This is the upper skin of a robot's top serving shelf. Datum: the middle of its root edge at rim height; x across, y outward, z up.
- Lower skin, glued on edge to edge at z −8: 292 mm wide, reaching y 299, tip corners of 104 mm radius.
- Two brackets, tops at z −6.5, take M4 screws from above at (±110, 42.4) and (±110, 154.4). A 5 mm stiffener is cemented between them.
- The root meets a foam seal on the mast, in an upright plane.
- A code reader's housing, 52 × 84 mm, stands at (96, 99.6). Its plug needs a 20 mm opening at (87, 106.6).
- Carries 5 kg, a 180 mm dish, and 0.1 l of spilled drink over a 2 mm mat.
- Tool cost must suit 20 a year.

Twenty pieces a year don't pay for an injection mould, and the shape is a shallow tray, so it is vacuum-formed from ABS over one raised tool and drilled. The skin is 2.5 mm.

- The floor lies 4 mm below the rim, which puts its underside at z −6.5, right on the brackets. The load goes straight into them and the stiffener.
- The rim is 12 mm wide, rounded by 4.5 mm, and closed across the root too, so liquid can't run down the mast. With the mat in, the tray still holds about 0.14 l.
- The inner slope of 45° and outer draft of 5° let it leave the tool. The outer wall ends 8 mm down, where it meets the lower skin.
- Screw holes are 4.5 mm. The 20 mm plug opening lies under the reader's housing, out of the wet.

CAD program (CadQuery, mm):

```python
"""Shelf top, in the robot's coordinates: the middle of the root edge at rim height lies at (0, -92.6, 733)."""

import math
import cadquery as cq

SKIN = 2.5
CLEAR = {2: 2.4, 2.5: 2.9, 3: 3.4, 4: 4.5, 5: 5.5, 6: 6.6}
LEAN = 5
FRONT_AT_FLOOR = -236
SPINE = 78
SHELF = (733, 146, 206, 104)
RIM_H = 8
RIM_W = 12
RIM_R = 4.5
RIM_CORNER = 32
RECESS = 4
SHELF_DRAFT = 5
ROOT_GAP = 1
READER_WAY = (87, 14)
READER_WAY_D = 20
SHELF_SCREW_X, SHELF_SCREWS_Y = 110, (44, 156)
SIDES = (1, -1)


def cos(deg):
    return math.cos(math.radians(deg))


def tan(deg):
    return math.tan(math.radians(deg))


def mast_y(depth, z):
    return FRONT_AT_FLOOR + depth / cos(LEAN) + z * tan(LEAN)


def level(z):
    return cq.Workplane("XY", origin=(0, 0, z))


def bracket_top(shelf):
    return shelf[0] - RECESS - SKIN


def shelf_plan(half, tip, radius, root=-300):
    corners = [(-half, root), (half, root), (half, tip), (-half, tip), (-half, root)]
    return cq.Sketch().polygon(corners).vertices(">Y").fillet(radius).reset()


def shelf_root(shelf):
    return mast_y(SPINE + ROOT_GAP, shelf[0])


def recess_plan(shelf, inside):
    """What lies so far inside a shelf's edges, its root too."""
    _, half, tip, radius = shelf
    plan = shelf_plan(half - inside, tip - inside, radius - inside, shelf_root(shelf) + inside)
    return plan.vertices("<Y").fillet(RIM_CORNER - inside).reset()


def shelf_screws(shelf):
    return [(s * SHELF_SCREW_X, mast_y(SPINE, bracket_top(shelf)) + y) for s in SIDES for y in SHELF_SCREWS_Y]


def tray(shelf, inset):
    """A shelf's top with its raised rim all round, or the room inset under it; it runs on past the joint and the root."""
    top, half, tip, radius = shelf
    below = 2 * RIM_H
    out = (below - RIM_H) * tan(SHELF_DRAFT) - inset / cos(SHELF_DRAFT)
    return (
        level(top - below)
        .placeSketch(shelf_plan(half + out, tip + out, radius + out))
        .extrude(below - inset, taper=SHELF_DRAFT)
        .copyWorkplane(level(top - inset))
        .placeSketch(recess_plan(shelf, RIM_W - inset * tan(22.5)))
        .cutBlind(-RECESS, taper=45)
        # the rim's edges, save the one at the root
        .faces(">Z").edges("not <Y").fillet(RIM_R - inset)
        # round the recess's floor
        .faces("|Z").faces(">Z[-2]").edges().fillet(2 + inset)
    )


def shelf_top(shelf):
    room = cq.Workplane("XY", origin=(0, shelf_root(shelf), shelf[0] - RIM_H)).box(
        600, 400, 100, centered=(True, False, False)
    )
    return (
        tray(shelf, 0)
        .cut(tray(shelf, SKIN))
        .intersect(room)
        .copyWorkplane(level(shelf[0]))
        .pushPoints(shelf_screws(shelf))
        .hole(CLEAR[4], RIM_H)
    )


result = (
    shelf_top(SHELF)
    .copyWorkplane(level(SHELF[0]))
    .pushPoints([READER_WAY])
    .hole(READER_WAY_D, RIM_H)  # passes the reader's plug
)
```
